- Holds the front bearing's inner ring against a shoulder on a motor shaft, so that the shaft cannot be pushed inwards.
- Datum: the motor's mounting face, z into the motor.
- The shaft is 8.004 mm across from z −1.9 to 10, and 7.985 mm further out. The part goes on from that end, after the shaft is in its bearing.
- The inner ring's front face is at z 3 and is 12.5 mm across; the seal beside it must not be touched.
- A fixed ring of 14 mm bore surrounds the place and ends at z −2.4. Nothing that turns, except the shaft, may stand out beyond it.
- Axial push: 20 N. Speed: 3,000 rpm.
- 12,000 a year.

A circlip would need a groove beside the front bearing, where the shaft bends most, and would leave some end play. A plain bonded ring needs no groove and can be set hard against the bearing.

It is turned from brass bar and reamed to 8.03 mm, which leaves 0.013 mm all round for the adhesive. Length is 4.6 mm. Between the bore's two 0.3 mm chamfers about 100 mm² is bonded, so 20 N makes only 0.2 MPa.

At 12 mm outside diameter it bears on the inner ring alone and runs 1 mm clear of the fixed ring. Its front end lies at z −1.6, 0.8 mm below that ring's face. The outer edges have 0.5 mm chamfers.

The part in build123d (millimetres):

```python
"""Collar. z = 0 is its front end, 1.6 mm in front of the motor's mounting face; z runs into the motor."""

from build123d import *

LEAD_IN = 0.3
FRONT_Z = 3
COLLAR_D, COLLAR_OUT, COLLAR_BORE, COLLAR_EDGE = 12, 1.6, 8.03, 0.5
outside = COLLAR_D
bore = COLLAR_BORE
length = COLLAR_OUT + FRONT_Z
edge = COLLAR_EDGE
lead = LEAD_IN

with BuildPart() as part:
    with BuildSketch():
        Circle(outside / 2)
        Circle(bore / 2, mode=Mode.SUBTRACT)
    extrude(amount=length)
    for d, size in ((outside, edge), (bore, lead)):
        if size:
            chamfer([e for e in part.edges().filter_by(GeomType.CIRCLE) if abs(e.radius - d / 2) < 1e-6], size)

result = part.part
```
